Hydraulic oil in a die casting machine's tank must stay clean in a dusty foundry, and must not splash out. A steel lid covers the tank, and we need the seal under it.

All sizes are in mm from the lid's middle.

- The lid reaches to x ±780 and y ±363.
- The tank's opening runs from x -752 to x 758 and to y ±335. Its rims are flat and level.
- The rim at x 758 is the edge of a plate only 16 thick.
- M8 screws hold the lid: ten at y ±350, with x at -732, -367, -2, 363 and 728, and one in the middle of each end, at x -766 and x 766.
- The tank breathes, so there is no pressure. The mineral oil reaches 55 °C.
- The lid comes off for service.

Demand is 60 a year.

With no pressure in the tank, the seal only has to follow two flat faces between screws up to 365 mm apart. A soft sheet does that. I use NBR, which stands mineral oil at 55 °C, 2 mm thick; the screws squeeze it to about 1.6 mm.

It is one closed frame, so there are no joints at the corners to leak. A laser cuts it from sheet, because a cutting die nearly 1.6 m long wouldn't pay at 60 a year.

The outside follows the lid and the inside the opening. That gives a band 28 mm wide on three sides and 22 mm at the narrow rim. The corners are rounded to 10 mm.

The twelve holes are 9 mm, so the M8 screws pass without dragging the rubber. The tightest place is the screw in the narrow rim: it must sit over the middle of the 16 mm plate, which leaves 3.4 mm of rubber between hole and tank.

The model, in CadQuery:

```python
"""Lid gasket."""

import cadquery as cq


def mid(span):
    return (span[0] + span[1]) / 2


def size(span):
    return span[1] - span[0]


def grid(us, vs):
    return [(u, v) for u in us for v in vs]


T16 = 15.88
CLEAR = {4: 4.5, 5: 5.5, 6: 6.6, 8: 9, 10: 11, 12: 13.5, 16: 17.5, 20: 22, 24: 26}  # ISO 273
DECK_Y = 335
BULKHEADS_X = (-1290, -660, -30)
LID_X = (-2828, -1268)
LID_Y = DECK_Y + 28
GASKET_T = 2
LID_SCREWS = grid(range(-2780, -1300, 365), (-350, 350)) + grid((-2814, BULKHEADS_X[0] + T16 / 2), [0])
SHELF_X = (-3085, -2800)


def shifted(places, by):
    return [(u + by[0], v + by[1]) for u, v in places]


def make_lid_gasket():
    opening_x = (SHELF_X[1] - mid(LID_X), BULKHEADS_X[0] - mid(LID_X))
    opening = (
        cq.Workplane("XY")
        .center(mid(opening_x), 0)
        .rect(size(opening_x), 2 * DECK_Y)
        .extrude(GASKET_T)
        .edges("|Z")
        .fillet(10)
    )
    screw_holes = (
        cq.Workplane("XY")
        .pushPoints(shifted(LID_SCREWS, (-mid(LID_X), 0)))
        .circle(CLEAR[8] / 2)
        .extrude(GASKET_T)
    )
    return (
        cq.Workplane("XY")
        .rect(size(LID_X), 2 * LID_Y)
        .extrude(GASKET_T)
        .edges("|Z")
        .fillet(10)
        .cut(opening)
        .cut(screw_holes)
    )


result = make_lid_gasket()
```
